The gearbox of a toy robot needs its last intermediate gear. It turns at about 194 rpm on a fixed steel pin of 1.2 mm, in grease.

Heights from the top of the hub below it on the same pin, which is 2.6 mm across:

- Driven by a 9-tooth pinion, module 0.4, profile shift +0.45, usable from -0.4 to 1.45 mm.
- Drives a 22-tooth wheel, module 0.5, shift -0.24, from 1.8 to 4.6 mm.
- Both turn on a second pin, 7.6 mm away. Pressure angle 20°.
- Another wheel on that pin has its top at -0.4 mm.
- The housing's ceiling is at 5.05 mm. Above 3.65 mm only a bore of 6.1 mm is free.
- The driven wheel carries up to 0.065 N m, where a clutch slips.
- It goes onto its pin upper end first.

Make 20,000 a year.

The pin spacing settles the teeth. At module 0.4, 7.6 mm makes 38 teeth in all, so the wheel has 29. At module 0.5 the pinion has 8, and its shift of +0.45, less the driven wheel's 0.24, opens the nominal 7.5 mm to suit.

The two are one acetal moulding, quiet and slippery on steel. The wheel is 12.1 mm across and 1.3 mm thick, which leaves 0.45 mm to the wheels above and below. The pinion's tips measure 5.35 mm and clear the 6.1 mm bore.

The clutch load is 0.065 / 0.0055 = 11.8 N on a pinion tooth. Over 0.5 x 2.8 mm, with a form factor of about 0.25, that is 34 MPa, the most this gear sees.

A 2.6 mm hub makes the gear 4.95 mm long, so only hubs touch and the float is 0.1 mm. The 1.25 mm bore has its lead-in at the pinion's end, which goes on first. Three gate wells, 0.3 mm deep, keep the gate stubs below the wheel's back.

CAD program (CadQuery, mm):

```python
"""Third gear. z = 0 is the wheel's back, which in mid-float lies 0.05 above the hub that the brief measures from; DECK_Z and WHEEL_Z count from the housing's foot."""

from math import acos, cos, degrees, pi, radians, sin, tan
import cadquery as cq

PRESSURE_ANGLE, ADDENDUM, DEDENDUM, BACKLASH = 20, 0.9, 1.25, 0.15
DECK_Z = 16.4
LEAD_IN = 0.3  # at the bore's mouth
MESHES = ((0.3, 8, 31, -0.45, 0.8), (0.4, 9, 29, -0.45, 0.9), (0.4, 9, 29, -0.45, 1.3), (0.5, 8, 22, -0.24, 2.8))
MODULES, PINION_TEETH, WHEEL_TEETH, WHEEL_SHIFTS, WHEEL_T = zip(*MESHES)
PINION_SHIFT, PINION_DEDENDUM, PINION_LEAD, WHEEL_ADDENDUM, WHEEL_DEDENDUM = 0.45, 1.35, 0.15, 1.1, 1.15
WHEEL_GAP, END_GAP, THRUST_H, THRUST_D = 0.45, 0.05, 0.3, 2.6  # only the hubs touch: with all float taken up, 0.25 is left between wheels
GATE_WELLS, GATE_WELL_R, GATE_WELL_D, GATE_WELL_DEPTH = 3, 2.2, 1.2, 0.3  # the pin gates lie sunk in the wheel's back, outside the hub that it runs on
SPINDLE_D = 1.2
SPINDLE_PLAY = 0.05
WHEEL_Z = [DECK_Z + THRUST_H + sum(WHEEL_T[:k]) + k * WHEEL_GAP for k in range(len(MESHES) + 1)]


def polar(start, length, angle):
    return start[0] + length * cos(radians(angle)), start[1] + length * sin(radians(angle))


def tooth_outline(module, teeth, shift=0, addendum=ADDENDUM, dedendum=DEDENDUM):
    """An involute wheel with a tooth on +X; under the base circle its gaps are fully rounded."""
    alpha, pitch_r = radians(PRESSURE_ANGLE), module * teeth / 2
    base, tip, root = pitch_r * cos(alpha), pitch_r + module * (addendum + shift), pitch_r - module * (dedendum - shift)
    involute = lambda r: tan(acos(base / r)) - acos(base / r)
    half = lambda r: degrees((pi / 2 + 2 * shift * tan(alpha) - BACKLASH / 2) / teeth + involute(pitch_r) - involute(r))
    step, radii = 360 / teeth, [base + (tip - base) * (k / 4) ** 1.5 for k in range(5)]
    at = lambda r, angle: polar((0, 0), r, angle)
    outline = cq.Workplane("XY").moveTo(*at(base, -half(base)))
    for a in (k * step for k in range(teeth)):
        outline = (
            outline
            .spline([at(r, a - half(r)) for r in radii[1:]], includeCurrent=True)
            .threePointArc(at(tip, a), at(tip, a + half(tip)))
            .spline([at(r, a + half(r)) for r in radii[-2::-1]], includeCurrent=True)
            .threePointArc(at(root, a + step / 2), at(base, a + step - half(base)))
        )
    return outline.close()


def gate_wells():
    return (
        cq.Workplane("XY")
        .polarArray(GATE_WELL_R, 0, 360, GATE_WELLS)
        .circle(GATE_WELL_D / 2)
        .extrude(GATE_WELL_DEPTH)
    )


def wheel(mesh):
    outline = tooth_outline(MODULES[mesh], WHEEL_TEETH[mesh], WHEEL_SHIFTS[mesh], WHEEL_ADDENDUM, WHEEL_DEDENDUM)
    return outline.extrude(WHEEL_T[mesh])


def pinion(mesh, length):
    """Its teeth are chamfered at the top, where they slide into mesh."""
    outline = tooth_outline(MODULES[mesh], PINION_TEETH[mesh], PINION_SHIFT, ADDENDUM, PINION_DEDENDUM)
    tip = MODULES[mesh] * (PINION_TEETH[mesh] / 2 + PINION_SHIFT + ADDENDUM)
    lead = (
        cq.Workplane("XZ")
        .polyline([(tip - PINION_LEAD, length), (tip + PINION_LEAD, length - 2 * PINION_LEAD), (tip + PINION_LEAD, length)])
        .close()
        .revolve(360, (0, 0), (0, 1))
    )
    return outline.extrude(length).cut(lead)


mesh = 2

height = WHEEL_Z[mesh + 2] - END_GAP - WHEEL_Z[mesh]
large, small, bore_d = wheel(mesh), pinion(mesh + 1, height - THRUST_H), SPINDLE_D + SPINDLE_PLAY
hub = cq.Workplane("XY").circle(THRUST_D / 2).extrude(height)

result = (
    large
    .union(small)
    .union(hub)
    .faces(">Z")
    .workplane(origin=(0, 0, height))
    .cskHole(bore_d, bore_d + 2 * LEAD_IN, 90)
    .cut(gate_wells())
)
```
